Two motor leads, 9 and 7 mm thick, rise out of a robot turret's cable room through its top, which this part must close against dust and oil mist on a 1 mm rubber gasket. From the turret's axis, the room's opening spans x −66 to 12 and y 36 to 202, the flat seat round it spans x −90 to 33 and y 13 to 225, and M5 threads stand at x = −77 and 22, each at y = 24, 117.5 and 211. The leads pass at (−8, 102) in a membrane grommet made for a 30 mm hole and a 3 mm wall, an earth wire is attached inside to an M5 stud at (−45, 170), and the yearly need is 300.

The grommet decides the thickness: 3.04 mm sheet suits its 3 mm groove and is stiff enough to press the gasket over the 99 mm between the two rows of screws. S235 is laser cut and powder coated.

The lid measures 117 × 207 mm. It overlaps the opening by 19 to 21 mm on every side, which leaves room for the screws outside the opening, and it stays at least 2 mm inside the edge of the seat.

All openings are cut in the same pass: six 5.5 mm holes for M5, the 30 mm hole for the leads, and a 5 mm hole into which the earth stud is pressed from above. The stud's head is flush with the top of the lid.

The model, in FreeCAD:

```python
"""Turret lid."""

import FreeCAD as App
import Part
from FreeCAD import Vector

CLEAR = {3: 3.4, 4: 4.5, 5: 5.5, 6: 6.6, 8: 9, 10: 11, 12: 13, 16: 18, 20: 22}

LID = (-86, 31, 15, 222)
LID_HOLES = [(x, y) for x in (-77, 22) for y in (24, 117.5, 211)]
GROMMET_HOLE = 30
J2_LEADS_AT = (-8, 102)


def rounds(d, points):
    return [Part.makeCylinder(d / 2, SHEET_T + 2, Vector(x, y, -1)) for x, y in points]


SHEET_T = 3.04
STUD_D = 5
LID_EARTH_AT = (-45, 170)

x0, x1, y0, y1 = LID
plate = Part.makeBox(x1 - x0, y1 - y0, SHEET_T, Vector(x0, y0, 0))
corners = [e for e in plate.Edges if abs(e.Length - SHEET_T) < 1e-6]
plate = plate.makeFillet(3, corners)

openings = rounds(CLEAR[5], LID_HOLES) + rounds(GROMMET_HOLE, [J2_LEADS_AT]) + rounds(STUD_D, [LID_EARTH_AT])
result = plate.cut(openings)
Part.show(result)
```
